Four power leads, each 3.2 thick, pass from a connector base down into a motor housing through two aligned holes of 18, and the metal edges must not chafe them. Taking the joint between base and housing as datum, the housing wall goes 17 down, or 17.6 at the hole's two sides across the motor, as it ends in a round bore of 146, and the base's floor 5 up. The base has a seat in its underside, 28 x 20 with 3.5 corners and 1 deep, for whatever holds the part in place; the joint is sealed separately. The motor vibrates and runs warm, with traces of oil. One goes into each of 1,500 motors a year.

Chafing happens at the edges, so the lining has to pass both of them. I make it one sleeve in nitrile, which stands oil and heat, moulded with a core through the bore.

The sleeve runs from 18 below the joint to 6 above it, 1 past the base's edge. It passes the housing's edge by 1 at the front and rear of the hole, but by only 0.4 at the two sides, where the round bore puts the edge lower; that still covers it. It is 17.6 outside, so it slips into both holes by hand with 0.4 of play. The bore is 14, which leaves a 1.8 wall and room for the four leads to be twisted together. Its ends are rounded by 1 inside, where the leads bend away.

A flange of 27.6 x 19.6, 1 thick, fills the seat and is shut in between base and housing. It stops the sleeve from creeping up or down, and its oblong shape stops it from turning with the leads.

The model, in CadQuery:

```python
"""Lead grommet."""

import cadquery as cq

FRAME = 180
EXTRUDED_BORE = 146
LEAD_HOLE = 18
GASKET_T = 1
WELL_FLOOR = 4
GROMMET_SEAT, GROMMET_PLAY, GROMMET_BORE, GROMMET_OVER = (28, 20, 3.5), 0.4, 14, 1
PEDESTAL_Y = FRAME / 2

GROMMET_ENDS = (EXTRUDED_BORE / 2 - GROMMET_OVER - PEDESTAL_Y, WELL_FLOOR + 1 + GROMMET_OVER)

# lines the way of the leads through housing and pedestal, past both edges; its flange is shut in between them
(low, high), inside, outside = GROMMET_ENDS, GROMMET_BORE / 2, (LEAD_HOLE - GROMMET_PLAY) / 2
flange = (
    cq.Workplane("XY")
    .rect(GROMMET_SEAT[0] - GROMMET_PLAY, GROMMET_SEAT[1] - GROMMET_PLAY)
    .extrude(GASKET_T)
    .edges("|Z")
    .fillet(GROMMET_SEAT[2])
    .faces(">Z")
    .workplane()
    .hole(2 * (inside + 1))
)
tube = (
    cq.Workplane("XY", origin=(0, 0, low))
    .circle(outside)
    .circle(inside)
    .extrude(high - low)
    .edges("%CIRCLE")
    .edges(cq.selectors.RadiusNthSelector(0))
    .fillet(1)
    .edges("%CIRCLE")
    .edges(cq.selectors.RadiusNthSelector(-1))
    .fillet(0.5)
)
grommet = flange.union(tube)

result = grommet
```
